Design the piece that closes the side of a decorative metal awning on an indoor kiosk; with one at each side, that makes 400 a year. From the lower front corner, the awning's skin rises straight, turns back in an outside radius of 90 mm and runs level at a height of 197 mm to a plate 156 mm behind the front. The piece is welded against the skin's edge and should follow its outside face without a step. The skin's front hem is scalloped, with arcs of 28 mm radius at a pitch of 54.2 mm and a depth that starts from the same lower edge, and the pattern should seem to carry on round the corner. People see it at close range, and it carries no load worth counting.

A flat plate is enough, laser-cut from 1.2 mm DC01 and powder-coated together with the awning after welding.

Its outline is the awning's outer profile: 156 mm deep, 197 high, with a 90 mm radius at the upper front corner. It covers the skin's cut edge and ends level with the outside face, so the seam lies on the corner and can be dressed smooth.

The hem has three scallops of 26.6 mm radius. Over 156 mm that makes a pitch of 52 mm against the front's 54.2, a difference in width the eye doesn't catch, and the pattern ends on a whole scallop at the back. A difference in height would show: at this pitch, arcs of the front's 28 mm radius meet 17.6 mm above the lower edge and the front's own 21.0 mm, so at the corner the plate would hang 3.4 mm below the skin. The radius of 26.6 mm lifts these points to 21.0 mm too.

With no folds, holes or handed features, one plate fits either side.

The model, in build123d:

```python
"""Awning end."""

from build123d import *

SKIN = 1.2
AWNING_Y = (-17, 139)
AWNING_Z = (1920, 2117)
AWNING_R = 90
END_SCALLOPS = 3
SCALLOP_R = 26.6  # the front has 28 at a wider pitch; so the arcs of both meet at the same height


def scalloped(width, count, high):
    """A valance standing on y = 0 and centred on x = 0."""
    with BuildSketch() as valance:
        with Locations((0, SCALLOP_R)):
            Rectangle(width, high - SCALLOP_R, align=(Align.CENTER, Align.MIN))
            with GridLocations(width / count, 0, count, 1):
                Circle(SCALLOP_R)
        Rectangle(width, high, align=(Align.CENTER, Align.MIN), mode=Mode.INTERSECT)
    return valance.sketch


deep, high = AWNING_Y[1] - AWNING_Y[0], AWNING_Z[1] - AWNING_Z[0]
with BuildPart() as end:
    with BuildSketch() as outline:
        add(Pos(deep / 2, 0) * scalloped(deep, END_SCALLOPS, high))
        fillet(outline.vertices().sort_by_distance((0, high, 0))[0], AWNING_R)
    extrude(amount=SKIN)

result = end.part
```
